- Turns a drone's tail rotor mount from a lever in the body, through the tail boom.
- Datum: the front bearing's front face, measured rearward.
- Bearings with a 10 mm bore at 0 to 4 and 253 to 257 mm. Between them the passage is 13.8 mm wide at the narrowest.
- Lever hub, 10 mm bore, at -7.5 to -1.5 mm, with an M3 key screw from above at -4.5 mm.
- Rotor mount's clamp, 10 mm bore, at 258.5 to 267.5 mm, with an M3 key screw at 263 mm. It must close up against a spacer ring on the rear bearing, whatever the lengths add up to.
- Three motor leads pass through, with connectors 3.2 mm across.
- Torque 0.15 N m lasting, 0.4 N m stalled; twist under 1°. Rotor lift 9.5 N at 273.5 mm.
- Swings ±35°. 100 a year.

The leads decide that the shaft is hollow. Three 3.2 mm connectors side by side need a 6.9 mm circle, so I start from 10.5 × 1 mm aluminium tube with its 8.5 mm bore.

Both ends are turned down to 9.98 mm over 16 mm, to slide into the bearings, lever and clamp with room for adhesive. That leaves a 0.74 mm wall. The rotor's lift acts 18.5 mm behind the rear bearing's middle. It makes 176 N mm on 46 mm³, or 4 MPa. Over the 267.5 mm between the key screws, 0.4 N m twists the shaft by 0.4°.

The front key hole is round, 3.1 mm wide. The rear one is a slot, 1.4 mm longer, so the rotor mount can be pushed up to its spacer ring before it is clamped, and no end play remains. Both are milled through the upper wall only. The shaft is 277 mm long and stands 2 mm out of the lever.

CAD program (OpenSCAD, mm):

```openscad
// Tilt shaft. z runs rearward from its front end, which lies 9.5 mm ahead of the brief's datum. The key holes face -y, which is up in the drone.

$fn = 96;

CROSS_PITCH = 23.4;
CROSS_R = 3.3;
CROSS_HALF = CROSS_PITCH / 2 + CROSS_R;
BOOM_FROM = 214.5;
BOOM_TO = 461.5;
TAIL_Y = 483;
HOUSING_FLANGE = 5;
HOUSING_YS = [BOOM_FROM - HOUSING_FLANGE, BOOM_TO + HOUSING_FLANGE];
SHIM_L = 1.5;
LEVER_T = 6;
LEVER_Y = HOUSING_YS[0] - SHIM_L - LEVER_T;
SHAFT_D = 10.5;
SHAFT_BORE = 8.5;
JOURNAL_D = 9.98;
JOURNAL_L = 16;
SHAFT_FROM = LEVER_Y - 2;
KEY_HOLE = 3.1;
KEY_FLOAT = 1.4;
LUG_L = 9;
SHAFT_TO = TAIL_Y - CROSS_HALF + LUG_L;
SHAFT_L = SHAFT_TO - SHAFT_FROM;
KEY_YS = [LEVER_Y + LEVER_T / 2, SHAFT_TO - LUG_L / 2];

end = [
    [JOURNAL_D / 2 - 0.3, 0],
    [JOURNAL_D / 2, 0.3],
    [JOURNAL_D / 2, JOURNAL_L],
    [SHAFT_D / 2, JOURNAL_L]
];

module shaft() {
    rotate_extrude()
        polygon(concat(
            [[SHAFT_BORE / 2, 0]],
            end,
            [for (i = [len(end) - 1 : -1 : 0]) [end[i][0], SHAFT_L - end[i][1]]],
            [[SHAFT_BORE / 2, SHAFT_L]]
        ));
}

module key_holes() {
    rotate([90, 0, 0])
        linear_extrude(SHAFT_D) {
            translate([0, KEY_YS[0] - SHAFT_FROM])
                circle(d = KEY_HOLE);
            translate([0, KEY_YS[1] - SHAFT_FROM])
                hull()
                    for (s = [-1, 1])
                        translate([0, s * KEY_FLOAT / 2])
                            circle(d = KEY_HOLE);
        }
}

difference() {
    shaft();
    key_holes();
}
```
